To surface in an emergency, an underwater vehicle lets a weight fall out of its nose. This is that weight.

- It must pull down with at least 7.5 N in seawater.
- It sits in a vertical nylon well, 51.4 mm across and 69.5 mm high above the weight's seat. Over the lowest 20 mm the well widens to 54 mm.
- A flat pad of 25 mm on a hatch carries it from below. When the hatch swings away, nothing else may hold it.
- It must not jam when the nose points down and the weight slides out at a slant.
- It may stay in place for months in salt water and must not stick by corrosion.
- It is left on the seabed, so it must be harmless there and cheap to replace.
- 12 a year, one per vehicle.

The well's volume and the required pull decide the material. Aluminium in this room would pull only about 2 N in seawater. Lead would be heavy enough, but it is not something to leave on the seabed. A plain bar of 316 reaches 1.0 kg and 8.6 N under water, and does not rust fast in its well.

The part is turned from a sawn length of 50 mm bar, 69 mm long, with 0.7 mm of clearance all round in the well. It has no holes or threads, which keeps a lost one cheap.

A straight cylinder that slides out at a slant can wedge between its upper edge and the well's mouth. So the top 30 mm tapers, from 50 mm to 42 mm across, and gains room to tilt as it leaves. The lower edge has a 2 mm chamfer. Release with the nose down is still to be tested.

CAD program (FreeCAD, mm):

```python
"""Drop weight."""

import FreeCAD as App
import Part
from FreeCAD import Vector

WEIGHT_D = 50
WEIGHT_LENGTH = 69
WEIGHT_TAPER = (30, 4)
WEIGHT_OUTSIDE = [(WEIGHT_LENGTH, WEIGHT_D / 2 - WEIGHT_TAPER[1] - 1), (WEIGHT_LENGTH - 1, WEIGHT_D / 2 - WEIGHT_TAPER[1]), (WEIGHT_LENGTH - WEIGHT_TAPER[0], WEIGHT_D / 2),
                  (2, WEIGHT_D / 2), (0, WEIGHT_D / 2 - 2)]


def turn(profile):
    points = [Vector(r, 0, z) for z, r in profile]
    face = Part.Face(Part.makePolygon([*points, points[0]]))
    return face.revolve(Vector(0, 0, 0), Vector(0, 0, 1), 360)


weight = turn([(WEIGHT_LENGTH, 0), *WEIGHT_OUTSIDE, (0, 0)])

result = weight
Part.show(result)
```
